Inside a robot's plastic head we need one part that carries the face mask and both skull halves. Datum: the middle of the neck's level top, x to the rear.

- **Neck:** four M4 threads on a 46 mm circle at 45 degrees, round a 26 mm cable hole.
- **Skull halves:** their screw seats come in to 47 mm each side of the middle. Each has three M3 screws on a 42 mm circle about a point at x = 3, z = 72 mm, at 10, 170 and 270 degrees from the rear.
- **Mask:** four posts for 2.9 mm tapping screws end at x = -78 mm, at y = ±58 and z = 53 and 93 mm. The screws go in from behind, and the face's lead must get through.

A visitor may push the top of the head, 156 mm up, with 50 N. 1,000 heads a year, fixed, indoors.

All three neighbours want flat seats at right angles to each other, so a single bent sheet suits. I take 2 mm DC01, laser cut, bent and zinc plated.

The floor bolts to the neck through four 4.5 mm holes, round a 26 mm cable hole. Two wings, 52 mm wide, turn up with their outer faces 94 mm apart, where the skull's screw seats arrive. Each has three holes for pressed-in M3 nuts, since 2 mm of sheet is too thin for a good thread. A fourth hole in each, at the middle of the circle, takes a spacer that keeps the wings apart.

Ahead, a 50 mm strip turns up and widens to 130 mm to reach the mask's posts. A 36 mm hole in it passes the face's lead.

A sideways push gives 50 N x 156 mm = 7.8 N m, or 83 N up and down at the wings. Over the 27 mm from bolt to bend that is about 65 MPa, under half the steel's yield.

The model, in build123d:

```python
"""Head bracket. Stands on the neck: two wings for the halves of the skull, set apart by a spacer, and a front plate for the mask."""

import math
from build123d import *

NECK = [(1216, -1, 55, 111, 0, 56, 0, 0.42), (1228, 9, 57, 106, 0, 48, 0, 0.39), (1246, 16, 59, 102, 0, 42, 0, 0.28),
        (1274, 21, 60, 99, 0, 39, 0, 0.12), (1312, 23, 60, 97, 0, 37, 0, 0)]
NECK_X, NECK_TOP = 60, NECK[-1][0]
EAR = (63, 1384)
EAR_PCD = 42
EAR_TURNS = (10, 170, 270)
SHEET = 2
CLEAR = {3: 3.4, 4: 4.5, 5: 5.5, 6: 6.6, 8: 9}  # ISO 273 clearance holes
NUT_HOLE = {3: 4.2, 4: 5.4, 5: 6.4, 6: 8.7}  # for self-clinching nuts and standoffs
NECK_TUBE = (30, 2)
NECK_PCD = 46
FACE_BOARD_AT = (-27, 0, 1383)
HEAD_PLATE_X, HEAD_WING_Y = -18, 47
MASK_SCREWS = [(y, z) for y in (-58, 58) for z in (1365, 1405)]
ONWARD = (Align.MIN, Align.CENTER)
SIDES = (-1, 1)  # left, right


def sin(degrees):
    return math.sin(math.radians(degrees))


def cos(degrees):
    return math.cos(math.radians(degrees))


def circle_of(centre, pcd, count, first=90):
    return [(centre[0] + pcd / 2 * cos(first + 360 * k / count), centre[1] + pcd / 2 * sin(first + 360 * k / count)) for k in range(count)]


def fold(at, heading, width, thick, angle=90, on=Plane.XY):
    """A bend of inner radius one thickness at the edge of a sheet (up if positive), and the plane of the flange beyond it."""
    edge = Plane(on.location * Location(at, heading))
    hinge = Axis(edge.from_local_coords((0, 0, 2 * thick if angle > 0 else -thick)), edge.y_dir * -math.copysign(1, angle))
    end = Face(edge * Wire.make_polygon([(0, -width / 2, 0), (0, width / 2, 0), (0, width / 2, thick), (0, -width / 2, thick)]))
    about = Axis((0, 0, 0), hinge.direction)
    origin = hinge.position + (edge.origin - hinge.position).rotate(about, abs(angle))
    return Solid.revolve(end, abs(angle), hinge), Plane(origin, x_dir=edge.x_dir.rotate(about, abs(angle)), z_dir=edge.z_dir.rotate(about, abs(angle)))


EAR_SCREWS = [at for turn in EAR_TURNS for at in circle_of(EAR, EAR_PCD, 1, turn)]

rise, nose, ear = NECK_TOP + 2 * SHEET, HEAD_PLATE_X + 2 * SHEET - NECK_X, EAR[0] - NECK_X
with BuildPart() as bracket:
    with BuildSketch():
        with Locations((ear, 0)):
            Rectangle(52, 2 * HEAD_WING_Y - 4 * SHEET)
        with Locations((nose, 0)):
            Rectangle(-nose, 50, align=ONWARD)
        Circle(NECK_TUBE[0] / 2 - NECK_TUBE[1], mode=Mode.SUBTRACT)
        with PolarLocations(NECK_PCD / 2, 4, 45):
            Circle(CLEAR[4] / 2, mode=Mode.SUBTRACT)
    extrude(amount=SHEET)
    for side in SIDES:
        bend, leg = fold((ear, side * (HEAD_WING_Y - 2 * SHEET)), side * 90, 52, SHEET)
        add(bend)
        with BuildSketch(leg) as wing:
            Rectangle(EAR[1] + 10 - rise, 52, align=ONWARD)
            fillet(wing.vertices().group_by(Axis.X)[-1], 6)
            with Locations((EAR[1] - rise, 0)):
                Circle(CLEAR[4] / 2, mode=Mode.SUBTRACT)
            with Locations(*[(z - rise, x - EAR[0]) for x, z in EAR_SCREWS]):
                Circle(NUT_HOLE[3] / 2, mode=Mode.SUBTRACT)
        extrude(amount=SHEET)
    bend, leg = fold((nose, 0), 180, 50, SHEET)
    add(bend)
    with BuildSketch(leg):
        Rectangle(60, 50, align=ONWARD)
        with Locations((FACE_BOARD_AT[2] + 2 - rise, 0)):
            RectangleRounded(56, 130, 6)
            Circle(18, mode=Mode.SUBTRACT)
        with Locations(*[(z - rise, y) for y, z in MASK_SCREWS]):
            Circle(CLEAR[3] / 2, mode=Mode.SUBTRACT)
    extrude(amount=SHEET)

result = bracket.part
```
